The elbow motor of a robot arm sticks out of its housing and needs a rigid cover, open at the end for a flat lid. IP54, weld spatter and knocks.

Datum: the housing's flat face and the motor's axis; x forward, z up. The face's outline is a circle of radius 80 round the axis, joined by tangents to a nose of radius 32 about (98, 48). It has M5 threads at (-48, 48), (-48, -48), (39, -56) and (111, 63). A 1 mm gasket lies on it.

The motor is 80 square and ends 85 above the face. It is already fitted, and its plug points into the nose, reaching 75 from the axis.

The lid takes M4 screws at (0, 71.5), (-71.5, 0), (0, -71.5), (72, -23), (119, 38) and (72, 71.5), also on a 1 mm gasket.

The elbow moves, so weight counts. 300 a year.

A closed ring with a nose, bosses and a flange suits a casting, and 300 a year suits sand. A356 keeps it light and stands up to spatter.

The sleeve is 90 long, from 1 to 91 above the housing. With the lid's gasket, that leaves 7 mm over the motor's end. The outside carries on the housing's outline and draws in by 1.2° toward the lid, so that the pattern leaves the sand. The wall is 4.5.

At the foot an inward flange, 8 thick, takes the four M5 screws. Its opening has a radius of 61 round the motor, whose corners reach less than 57, and it follows the nose too, so the sleeve slides over motor and plug. The screws are driven from the open end.

Six bosses inside the wall take the lid's threads. They taper away below, so they need no ribs down to the flange. Only the two ends are faced and drilled.

CAD program (CadQuery, mm):

```python
"""Elbow sleeve. Covers the elbow's motor. y runs along the motor's axis, out of the housing, whose flat face lies at y = 80."""

import math
import cadquery as cq

DRAFT = 1.2
STOCK = 3
SPOT_FACE = 2
GASKET = 1
PITCH = {3: 0.5, 4: 0.7, 5: 0.8, 6: 1, 8: 1.25, 10: 1.5, 12: 1.75, 16: 2, 20: 1.5, 32: 1.5}
TAP_DRILL = {3: 2.5, 4: 3.3, 5: 4.2, 6: 5, 8: 6.8, 10: 8.5, 12: 10.2, 16: 14, 20: 18.5, 32: 30.5}
CLEARANCE = {3: 3.4, 4: 4.5, 5: 5.5, 6: 6.6, 8: 9, 10: 11, 12: 13.5, 16: 18}
COUNTERBORE = {3: 6.5, 4: 8, 5: 10, 6: 11, 8: 15, 10: 18, 16: 34}
DRILL_POINT = math.tan(math.radians(31)) / 2  # of a 118 degree drill, in diameters
EGG_R, NOSE_X, NOSE_Z = 82, 98, 48  # outline of the motor housing at y = 0, from where it draws in to a radius of 80 at its face: a circle round the motor's axis and a nose
SLEEVE_Y = 80
LID_Y = 172
EGG_RIM = 21
SLEEVE_WALL, SLEEVE_FLANGE, SLEEVE_FOOT, SLEEVE_TOP = 4.5, 8, SLEEVE_Y + GASKET, LID_Y - GASKET
EGG_SLANT = 2 * math.degrees(math.atan2(NOSE_Z, NOSE_X)) - 90


def polar(r, angle):
    return r * math.cos(math.radians(angle)), r * math.sin(math.radians(angle))


def turned(profile):
    """A profile of (radius, height) revolved about the y axis."""
    return cq.Workplane("XY").polyline(profile).close().revolve(360, (0, 0), (0, 1))


def lean(height):
    """What the draft takes over a height."""
    return height * math.tan(math.radians(DRAFT))


def egg(y, inset=0):
    """Outline of the elbow's motor housing, drawn at a height y."""
    r, nose = EGG_R - inset, EGG_R - NOSE_Z - inset
    (ax, az), (bx, bz) = polar(r, EGG_SLANT), polar(nose, EGG_SLANT)
    return (
        cq.Workplane("XZ", origin=(0, y, 0))
        .moveTo(NOSE_X, r)
        .lineTo(0, r)
        .threePointArc((-r, 0), (ax, az))
        .lineTo(NOSE_X + bx, NOSE_Z + bz)
        .threePointArc((NOSE_X + nose, NOSE_Z), (NOSE_X, r))
        .close()
    )


def on_nose(inset, angle):
    u, v = polar(EGG_R - NOSE_Z - inset, angle)
    return NOSE_X + u, NOSE_Z + v


# Spots in x and z
LID_INSET, SLEEVE_INSET = 10.5, 14
LID_SPOTS = [
    *(polar(EGG_R - LID_INSET, angle) for angle in (90, 180, 270)),
    polar((EGG_R - LID_INSET) / math.cos(math.radians(20)), EGG_SLANT + 20),
    on_nose(LID_INSET, -25),
    (72, EGG_R - LID_INSET),
]
SLEEVE_SPOTS = [*(polar(EGG_R - SLEEVE_INSET, angle) for angle in (135, 225, 305)), on_nose(SLEEVE_INSET, 50)]
SLEEVE_M = 5
LID_M, LID_THREAD = 4, 8

floor = SLEEVE_FOOT + SLEEVE_FLANGE

# Core, with room left for the bosses of the lid's screws
core = egg(floor, lean(floor) + SLEEVE_WALL).extrude(floor - SLEEVE_TOP - STOCK, taper=DRAFT)
boss = turned([(0, LID_Y - 34), (7.5, LID_Y - 18), (7.5, LID_Y + 5), (0, LID_Y + 5)])
for x, z in LID_SPOTS:
    core = core.cut(boss.translate((x, 0, z)))

# Sleeve between its milled foot and top, open through the flange
part = (
    egg(SLEEVE_FOOT, lean(SLEEVE_Y + STOCK))
    .extrude(SLEEVE_FOOT - SLEEVE_TOP, taper=DRAFT)
    .cut(core)
    .cut(egg(floor, EGG_RIM).extrude(SLEEVE_FLANGE + STOCK))
)

# Screw seats and screw holes
seats = (
    cq.Workplane("XZ", origin=(0, floor, 0))
    .pushPoints(SLEEVE_SPOTS)
    .circle(COUNTERBORE[SLEEVE_M] / 2)
    .extrude(SPOT_FACE)
)
holes = (
    cq.Workplane("XZ", origin=(0, floor, 0))
    .pushPoints(SLEEVE_SPOTS)
    .circle(CLEARANCE[SLEEVE_M] / 2)
    .extrude(SLEEVE_FLANGE + 0.5)
)
part = part.cut(seats).cut(holes)

# Lid threads
drill, deep = TAP_DRILL[LID_M], LID_THREAD + 2 * PITCH[LID_M]
thread = turned([
    (0, 0),
    (LID_M / 2, 0),
    (LID_M / 2, -LID_THREAD),
    (drill / 2, -LID_THREAD),
    (drill / 2, -deep),
    (0, -deep - drill * DRILL_POINT),
])
for x, z in LID_SPOTS:
    part = part.cut(thread.translate((x, SLEEVE_TOP, z)))

result = part
```
